A sloping boom rests on a short upright strut, which stands on the front end of a horizontal bar. This part holds the three together from one side, where their faces are flush. All are 50 mm slotted profile for M6 slot nuts, with slots 12.5 mm either side of each centreline. From the bar's lower front corner, measured back and up, the bar is 50 mm high. The strut stands above it, from 0 to 50 mm back. The boom's centreline passes 25 mm back and 229 mm up, rising 20° toward the front. The boom presses on the strut's slanted top, 202 mm up, with up to 650 N down and 240 N forward. Make 30 a year, for damp air.

The down force goes through the strut into the bar. The plate is there for the 240 N that would tip the strut forward, and it takes this in its own plane, where a flat strip is stiff. I laser-cut it from 5 mm 6061 sheet, 50 mm wide like the strut and 257 mm high, so that it reaches past the boom's centreline.

Four 6.6 mm holes hold the bar, ten the strut and two the boom. The last two follow the boom's slots, one below and one above its centreline, so they sit askew to the grid.

The bending is greatest at the bar's upper screws: 240 × 165 = 39.6 N m. With two holes in the section, 1,660 mm³ remain: 24 MPa. Anodising deals with the damp.

The part in OpenSCAD (millimetres):

```openscad
// Strut plate, drawn flat: x runs back and y up, and the bar's lower front corner lies at x 668, y 1635.

$fn = 96;

BAR = 50;
GRID = 25;
HALF = BAR / 2;
SLOT_AT = GRID / 2;
PLATE_T = 5;
TOP_Z = 1610;
ROOF_Z = TOP_Z + HALF;
BOOM_SLOPE = 20;
BOOM_FOOT_Y = 1112;
SLEEPER_Y = 668;
SLEEPER_Z = ROOF_Z + HALF;

CLEAR_M6 = 6.6;

function grid_of(xs, ys) = [for (x = xs, y = ys) [x, y]];

module flat_plate(xs, ys, thickness, holes = [], d = CLEAR_M6, corner = 2) {
    linear_extrude(thickness)
        difference() {
            translate([xs[0] + corner, ys[0] + corner])
                offset(r = corner)
                    square([xs[1] - xs[0] - 2 * corner, ys[1] - ys[0] - 2 * corner]);
            for (hole = holes)
                translate(hole)
                    circle(d = d);
        }
}

BOOM_WAY = [-cos(BOOM_SLOPE), sin(BOOM_SLOPE)];
BOOM_UP = [sin(BOOM_SLOPE), cos(BOOM_SLOPE)];

function on_boom(along, up = 0) =
    [BOOM_FOOT_Y, SLEEPER_Z + HALF] + BOOM_WAY * along + BOOM_UP * (HALF + up);

STRUT_TOP = (BOOM_FOOT_Y - SLEEPER_Y - HALF) / cos(BOOM_SLOPE);
STRUT_YS = [SLEEPER_Y + SLOT_AT, SLEEPER_Y + SLOT_AT + GRID];
STRUT_TIP = on_boom(STRUT_TOP + 22, SLOT_AT);
STRUT_HOLES = concat(
    grid_of(STRUT_YS, [for (row = [-1:5]) SLEEPER_Z + SLOT_AT + GRID * row]),
    [on_boom(STRUT_TOP - 6, -SLOT_AT), STRUT_TIP]
);

module strut_plate() {
    flat_plate([SLEEPER_Y, SLEEPER_Y + BAR], [ROOF_Z, STRUT_TIP[1] + 12], PLATE_T, STRUT_HOLES);
}

strut_plate();
```
